- Purpose: to carry a petrol tank, 180 wide and 236 long, inside an unmanned aircraft. The full tank weighs 5.3 kg, so about 210 N at 4 g.
- Datum: x from the centreline, y aft from the nose, in mm.
- It lies between two upright side walls 4 thick, inner faces at x ±99. Their slots are 4.25 high, for tabs at y 1122 to 1152, 1248 to 1292 and 1346 to 1368, and 0.25 longer than these.
- A cross wall's rear face is at y 1112.
- The tank stands at y 1114 to 1350. Two straps, 25 wide, go round it at y 1170 and 1270.
- A landing gear plate lies directly underneath, y 1205 to 1335, with an opening of 104 x 80 in its middle. Its edges are notched for the rear strap, from x ±90 outward, at y 1256.5 to 1283.5. Four nut flanges, 17 across, stand on it at x ±75, y 1248 and 1292.
- Spilled petrol must not collect.
- Quantity: 60 a year.

The tank needs a flat seat and the gear plate below needs stiffening, so this is one 4 mm birch plywood sheet glued face to face on that plate. It is laser-cut, and needs a varnish against petrol.

Three tabs on each side enter the walls. Strap slots, 4 x 27 mm, lie right at the tank's flanks, so the straps pull straight down. Only 5 mm of wood is left outside them; at the rear strap the middle tab backs that strip.

Four 18 mm holes clear the nut flanges, which lets the sheet lie flat on the plate. Between them a window of 104 x 80 mm matches the plate's opening and saves weight, and two long slots do the same under the front of the tank. The window and the slots also let spilled petrol fall through to the belly. The four nut holes alone wouldn't: the plate closes them from below, and each would be a cup 4 mm deep that holds about 0.7 ml. So a slot 6 mm wide runs from each hole to the window, 14 mm away, and drains it. Glue that squeezes into these slots must be wiped out before it sets, or it dams them.

The model, in CadQuery:

```python
"""Tank floor."""

import cadquery as cq

PLY_4 = 4
SIDE_X = 99  # inner face of each side frame
TANK_FLOOR_END, TANK_FLOOR_TABS = 1368, [(1122, 1152), (1248, 1292), (1346, 1368)]
TRAY_END = 1108
MAIN_Y = 1270
BOW_BOLTS = [(x, y) for x in (-75, 75) for y in (-22, 22)]
GEAR_WINDOW = (104, 80, 20)
NUT_DRAIN_W = 6  # slot from each nut hole to the window
TANK = (180, 236, 172)
TANK_FORMER_Y = TRAY_END
STRAP_W = 25
TANK_STRAP_Y = (1170, MAIN_Y)

TEE_NUT = {4: (8, 15, 1.1, 5.5), 5: (8, 17, 1.2, 6.5), 6: (9, 19, 1.3, 8)}  # height, flange, its thickness, hole


def shelf_between_sides(y0, y1, tabs):
    shelf = cq.Workplane("XY").moveTo(0, (y0 + y1) / 2).rect(2 * SIDE_X, y1 - y0).extrude(PLY_4)
    for t0, t1 in tabs:
        tab = cq.Workplane("XY").moveTo(0, (t0 + t1) / 2).rect(2 * (SIDE_X + PLY_4), t1 - t0).extrude(PLY_4)
        shelf = shelf.union(tab)
    return shelf


gear_window = (
    cq.Workplane("XY")
    .moveTo(0, MAIN_Y)
    .rect(GEAR_WINDOW[0], GEAR_WINDOW[1])
    .extrude(PLY_4)
    .edges("|Z")
    .fillet(GEAR_WINDOW[2])
)

floor = (
    shelf_between_sides(TANK_FORMER_Y + PLY_4, TANK_FLOOR_END, TANK_FLOOR_TABS)
    .pushPoints([(side * (TANK[0] + PLY_4) / 2, y) for side in (1, -1) for y in TANK_STRAP_Y])
    .rect(PLY_4, STRAP_W + 2)
    .cutBlind(PLY_4)
    # for the gear's blind nuts
    .pushPoints([(x, MAIN_Y + y) for x, y in BOW_BOLTS])
    .circle((TEE_NUT[5][1] + 1) / 2)
    .cutBlind(PLY_4)
    .cut(gear_window)
    # lets petrol out of the nut's hole, which the gear plate closes from below
    .pushPoints([(x / 2, MAIN_Y + y) for x, y in BOW_BOLTS])
    .rect(abs(BOW_BOLTS[0][0]), NUT_DRAIN_W)
    .cutBlind(PLY_4)
    .pushPoints([(0, TANK_STRAP_Y[0] - 12 + dy) for dy in (-19, 19)])
    .slot2D(140, 22)
    .cutBlind(PLY_4)
)

result = floor
```
